Spacer on the fixed axle of a rail wheel; 240 are needed a year.

It keeps the wheel in its place along the axle, between a support on the truck's wall and the wheel's inner bearing.

- Axle: 24.98 mm diameter, not turning. The spacer is pushed over it by hand during assembly.
- Distance from the support's face to the bearing: 86 mm. The row of parts on the axle has 0.6 mm of play, left at its other end.
- Bearing: 6205. The spacer may touch only the inner ring, which is about 33.6 mm outside.
- Support face: 44 mm outside diameter.
- Load: up to 0.7 kN along the axle when the wheel scrubs sideways. No torque.
- Dusty, dry workshop air.

Nothing here turns and the load is small, so the cheapest round section will do: drawn S235 tube, cut and faced to 86 mm.

A tube of 32 mm outside and 26 mm inside suits both neighbours. It stays inside the bearing's 33.6 mm inner ring, so it cannot rub the seal or the outer ring. Its bore clears the axle by about 0.5 mm all round, so it slides on without machining inside.

The 3 mm wall has 273 mm² of section, and 700 N gives under 3 MPa.

Only the end faces matter, since they set the wheel's place and must not tip the bearing ring. They are faced square, with 0.5 mm off each edge. Blackening is enough protection inside the truck.

CAD program (FreeCAD, mm):

```python
"""Inner sleeve."""

import FreeCAD as App
import Part
from FreeCAD import Vector

LEAD_IN = 0.5
TRUCK_W = 280
TRUCK_T = 6
TRUCK_IN = TRUCK_W / 2 - TRUCK_T
WHEEL_W = 60
BOSS_L = 18
WHEEL_SLEEVE = (32, 26)
SLEEVE_INNER = TRUCK_IN - WHEEL_W / 2 - BOSS_L


def turned(profile):
    """Revolves (radius, height) corners about z."""
    points = [Vector(r, 0, z) for r, z in [*profile, profile[0]]]
    face = Part.Face(Part.makePolygon(points))
    return face.revolve(Vector(0, 0, 0), Vector(0, 0, 1), 360)


def ring(outer, bore, length, edge=LEAD_IN):
    """The section of a sleeve with all four edges broken."""
    a, b = bore / 2, outer / 2
    return [(a + edge, 0), (b - edge, 0), (b, edge), (b, length - edge), (b - edge, length), (a + edge, length), (a, length - edge), (a, edge)]


def sleeve(outer, bore, length, edge=LEAD_IN):
    return turned(ring(outer, bore, length, edge))


result = sleeve(*WHEEL_SLEEVE, SLEEVE_INNER)
Part.show(result)
```
